- Links a frameless rotor to the cam of a strain wave gear.
- Datum: shaft's front end, z = 0, z running back.
- Cam: bore 8, z = 4.5 to 12.2, with a 2 mm keyway. It must be clamped back against a seal sleeve (bore 8, to z = 17) and the front bearing. Only z = 0 to 4.5 is free for this.
- Front bearing 8 x 14 x 4 from z = 17. A fixed lip with a Ø12.6 hole follows, to z = 21.8.
- Rotor: bore 18, z = 19 to 33, bonded, pushed on from the front.
- Rear bearing 12 x 18 x 4 from z = 34.
- Ring magnet: bore 10, from z = 43.5.
- A Ø3.99 rod runs through the axis, in a 4 x 7 x 2.5 bearing at z = 41 to 43.5 that goes in from behind.
- 0.8 N m peak, 5,560 rpm, hot. The cam must run true within hundredths.
- 2,000 a year.

Everything on this shaft shares one axis, so the cam's seat and both journals are ground in one holding. Steel, 42CrMo4, grows like the bearing rings and keeps their fits when hot.

From the front there is an M8 x 0.75 thread for a thin nut, then Ø7.995 for cam and sleeve, and Ø8.005 to grip the bearing. A Ø9.6 shoulder takes the clamping force and passes the fixed lip. Two Ø17.97 lands, each 2 wide, centre the rotor, with a waist between them; a Ø19.5 collar stops it. The rear journal is Ø12.005, with grinding undercuts at both shoulders.

A 4.4 bore clears the rod and opens to Ø7.02 behind for its bearing. The floor of that seat is relieved to Ø6, 0.3 deep, so that only the outer ring bears on it. A plain floor would reach in to Ø4.4 and touch the bearing's inner ring, about Ø4.8 outside, which turns with the rod and not with the shaft, so the two would rub at full motor speed. The keyway, 1.2 deep, leaves 0.6 mm of wall. Even taken as a tube of Ø5.6 all round, that section sees only about 38 MPa at 0.8 N m.

CAD program (build123d, mm):

```python
"""Motor shaft, built from its front end at z = 0.

Sizes named ..._AT count from the face of the case's front ring, which lies SHAFT_AT ahead of that end.
"""

from build123d import *

EDGE = 0.3
SEAM = 0.2
FIT = 0.03  # play of a plain pilot or a bonded seat
SLIP, CLOSE = 0.01, 0.005  # gap round the rod's bearing; play of cam and sleeve
LIGHT_PRESS = 0.005  # grip on the tight ring of a thin bearing
FRONT_BEARING, REAR_BEARING, ROD_BEARING = (8, 14, 4), (12, 18, 4), (4, 7, 2.5)
FRONT_BEARING_AT, REAR_BEARING_AT, ROD_BEARING_AT = 36, 53, 60
FRONT_SHOULDER_AT = FRONT_BEARING_AT + FRONT_BEARING[2]
WAVE_AT = REAR_BEARING_AT + REAR_BEARING[2]
STATOR_AT = 38
STACK_L = 14
ROTOR_BORE = 18
SHAFT_AT, SHAFT_END_AT, SHAFT_BORE = 19, 65.5, 4.4
RELIEF_AT, RELIEF_D, RELIEF_W = 22.8, 6.9, 1.5
KEY_AT, KEY_W, KEY_L, KEYWAY_DEPTH = 28, 2, 6, 1.2  # DIN 6885 A
FRONT_SHOULDER_D, REAR_SHOULDER_D, ROTOR_SEAT_AT, COLLAR_D, COLLAR_T = 9.6, 13.2, 41.5, 19.5, 0.5
WAIST_D, LAND_W = 9.6, 2  # rotor and stator are each centred by two lands
UNDERCUT, UNDERCUT_W = 0.3, 0.7  # run-out for the grinding wheel at a shoulder
SHAFT_NECK_D, ROD_SEAT_D = 11, ROD_BEARING[1] + 2 * SLIP  # this bearing is too slight to be pressed, and is bonded
ROD_RELIEF_D, ROD_RELIEF_L = 6, 0.3  # keeps the floor of its seat off the inner ring, which turns with the rod
MOTOR_MAGNET = (10, 16, 4)
MOTOR_MAGNET_AT = 62.5


def section(*corners):
    """Half section of a round piece, from corners (diameter, z)."""
    with BuildSketch(Plane.XZ) as half:
        Polygon(*[(d / 2, z) for d, z in corners], align=None)
    return half.sketch


def rims(piece, *corners):
    """The circular edges at corners (diameter, z)."""
    circles = piece.edges().filter_by(GeomType.CIRCLE)
    return [e for e in circles if any(abs(2 * e.radius - d) < 1e-3 and (e.arc_center - Vector(0, 0, z)).length < 1e-3 for d, z in corners)]


SHAFT_STEPS = [(FRONT_BEARING[0] - FIT, RELIEF_AT), (RELIEF_D, RELIEF_AT + RELIEF_W), (FRONT_BEARING[0] - CLOSE, FRONT_BEARING_AT),
               (FRONT_BEARING[0] + LIGHT_PRESS, FRONT_SHOULDER_AT - UNDERCUT_W), (FRONT_BEARING[0] - UNDERCUT, FRONT_SHOULDER_AT),
               (FRONT_SHOULDER_D, ROTOR_SEAT_AT), (ROTOR_BORE - FIT, ROTOR_SEAT_AT + LAND_W), (WAIST_D, STATOR_AT + STACK_L - LAND_W),
               (ROTOR_BORE - FIT, STATOR_AT + STACK_L), (COLLAR_D, STATOR_AT + STACK_L + COLLAR_T), (REAR_SHOULDER_D, REAR_BEARING_AT),
               (REAR_BEARING[0] - UNDERCUT, REAR_BEARING_AT + UNDERCUT_W), (REAR_BEARING[0] + LIGHT_PRESS, WAVE_AT),
               (SHAFT_NECK_D, MOTOR_MAGNET_AT), (MOTOR_MAGNET[0] - FIT, SHAFT_END_AT)]

starts = [SHAFT_AT] + [at for _, at in SHAFT_STEPS]
outside = [(d, at - SHAFT_AT) for (d, end), start in zip(SHAFT_STEPS, starts) for at in (start, end)]
length, seat = SHAFT_END_AT - SHAFT_AT, ROD_BEARING_AT - SHAFT_AT
with BuildPart() as shaft:
    revolve(section((SHAFT_BORE, 0), *outside, (ROD_SEAT_D, length), (ROD_SEAT_D, seat), (ROD_RELIEF_D, seat),
                    (ROD_RELIEF_D, seat - ROD_RELIEF_L), (SHAFT_BORE, seat - ROD_RELIEF_L)), Axis.Z)
    chamfer(rims(shaft, outside[0]), 2 * EDGE)
    chamfer(rims(shaft, (ROTOR_BORE - FIT, ROTOR_SEAT_AT - SHAFT_AT), (REAR_BEARING[0] + LIGHT_PRESS, WAVE_AT - SHAFT_AT)), EDGE)
    chamfer(rims(shaft, outside[-1], (ROD_SEAT_D, length)), SEAM)
    with BuildSketch(Plane.YZ.offset(FRONT_BEARING[0] / 2)), Locations((0, KEY_AT - SHAFT_AT)):
        SlotOverall(KEY_L, KEY_W, rotation=90)
    extrude(amount=-KEYWAY_DEPTH, mode=Mode.SUBTRACT)

result = shaft.part
```
